- Joins a motor's shaft to the floating friction disc of its holding brake.
- Shaft: 34.98 mm seat, 24 mm long, between a 44 mm shoulder in front and a circlip behind. A 10 x 8 x 22 round-ended key stands 3 mm out of it.
- The disc must slide freely along the hub. It is a phenolic moulding that engages over about 3.5 mm of its thickness.
- The disc is fitted last, blind, from the rear, and has to pass over a 62 mm bearing already on the shaft.
- The brake's fixed parts around the hub have a 72 mm bore.
- The motor may drive its peak of 71.1 N m against the closed brake.
- 6,000 hubs a year.

Two diameters set the spline: the disc's opening must clear the 62 mm bearing, and the hub must turn inside 72 mm. Its 24 teeth therefore run from 63 to 69 mm diameter. That large radius also helps the soft disc. The peak torque is 2,150 N there, or 90 N a tooth, about 10 MPa on the phenolic if all teeth share it.

The hub fills the 24 mm between shoulder and circlip. The key bears on 12 mm of straight flank, 3 mm high, at about 105 MPa, which sintered steel carries. More than 10 mm of metal remains between keyway and tooth roots.

Since the disc goes on blind, the teeth are bevelled over 1.2 mm at the rear end. The bevel ends in a small flat, because a feathered edge would break the pressing punch.

Teeth, keyway and bevel all come from the press, with 0.5 mm rounds on the teeth. The bore is ground to 35 mm, and steam blackening protects the surface.

The part in CadQuery (millimetres):

```python
"""Brake hub. z = 0 is its rear end, at the circlip; z runs toward the shoulder in front."""

import math
import cadquery as cq


def polar(radius, angle):
    return radius * math.cos(math.radians(angle)), radius * math.sin(math.radians(angle))


SHAFT_D = 35
KEY = 10
HUB_LONG = 24
HUB_CHAMFER = 0.7
TOOTH_LEAD_IN = (2, 1.2)
SPLINES, SPLINE_R = 24, (31.5, 34.5)  # the rear bearing passes through the disc


def spline_corners():
    """Straight-flanked teeth."""
    root, tip = SPLINE_R
    tooth = [(root, -5), (tip, -2.5), (tip, 2.5), (root, 5)]
    return [polar(r, angle + 360 * k / SPLINES) for k in range(SPLINES) for r, angle in tooth]


corners = spline_corners()
outline = (
    cq.Sketch()
    .polygon([*corners, corners[0]])
    .vertices()
    .fillet(0.5)
    .reset()
    .circle(SHAFT_D / 2, mode="s")
)

# DIN 6885 keyway
keyway = (
    cq.Workplane("XY", origin=(SHAFT_D / 2 + 3.3 - 10 / 2, 0, 0))
    .rect(10, KEY + 0.04)
    .extrude(HUB_LONG)
    .edges("|Z")
    .fillet(0.3)
)

HUB_LEAD_IN = [(SPLINE_R[1] - TOOTH_LEAD_IN[0], 0), (SPLINE_R[1] - 0.3, TOOTH_LEAD_IN[1]), (SPLINE_R[1] + 1, TOOTH_LEAD_IN[1])]  # guides the disc on, and ends in a flat for the punch

lead_in = (
    cq.Workplane("XZ")
    .polyline([*HUB_LEAD_IN, (HUB_LEAD_IN[-1][0], -1), (HUB_LEAD_IN[0][0], -1)])
    .close()
    .revolve(360, (0, 0, 0), (0, 1, 0))
)

hub = cq.Workplane("XY").placeSketch(outline).extrude(HUB_LONG).cut(keyway)
for end in (">Z", "<Z"):
    hub = (
        hub.faces(end)
        .workplane(origin=(0, 0, 0))
        .cskHole(SHAFT_D - 2, SHAFT_D + 2 * HUB_CHAMFER, 90, depth=2)
    )

result = hub.cut(lead_in)
```
